Each breaker has two small cells in its front for auxiliary switches. Every cell needs a lid that keeps fingers out, holds the switch cassette in, where one is fitted, and comes off with a screwdriver.

From the cell's middle:
- The opening is 20.2 mm wide and 21 mm high.
- The cassette, 19.2 x 20 mm, ends 1 mm below the breaker's face.
- There are 2.5 mm screw holes 14 mm above and below.
- The case's own screws sit in 5.9 mm recesses, 8 mm to one side, 16.3 mm above and 16.7 mm below. The case's flank is on that same side, 12.2 mm away.

In the second cell those recesses and the flank are on the opposite side, and one lid should serve both. The lid has to lie level with the face; we will sink the face to its outline, with a gap of 0.2 mm all round. It carries no more than a finger's push. We use 80,000 a year.

This is a flat cover with a light load, so I cut it from 1 mm polycarbonate sheet on a steel-rule die. A mould would add nothing to a flat shape. The sheet is flame retardant and insulating. Where a cassette is fitted, 1 mm fills the space over it exactly, so the lid holds it down and is backed by it when pressed.

The body is 21.6 x 23 mm. It laps the opening by 0.7 mm at the sides and 1 mm above and below. A wider body would eat into the rim at the flank, which is 1.2 mm after the gap.

Two ears reach the screws and make the lid 36 mm high. They are only 8 mm wide, because the case screws' recesses begin 5 mm from the middle line. That leaves about 0.8 mm of face between them.

The 3.2 mm holes pass 2.9 mm tapping screws, with 2.4 mm of sheet left around them. Left and right are alike, so one lid fits either cell.

The part in OpenSCAD (millimetres):

```openscad
// Cell lid.

$fn = 96;

CELL_W = 20.2;
CELL_L = 21;
LID_T = 1;
LID_SCREWS = [[0, -14], [0, 14]];

eps = 0.01;

// A rectangle about the origin with corners of radius r
module rounded(size, r) {
    offset(r) offset(delta = -r) square(size, center = true);
}

// Covers an accessory cell, with an ear for each screw
module lid_plan() {
    x = CELL_W / 2 + 0.7;
    y = CELL_L / 2 + 1;
    ear = 4;
    end = LID_SCREWS[1][1] + 4;

    // Rounds the inner corners between the ears and the cell
    offset(r = -1) offset(delta = 1) {
        rounded([2 * x, 2 * y], 1);
        rounded([2 * ear, 2 * end], 3);
    }
}

module lid() {
    difference() {
        linear_extrude(LID_T) lid_plan();
        for (p = LID_SCREWS)
            translate([p[0], p[1], -eps])
                cylinder(d = 3.2, h = LID_T + 2 * eps);
    }
}

lid();
```
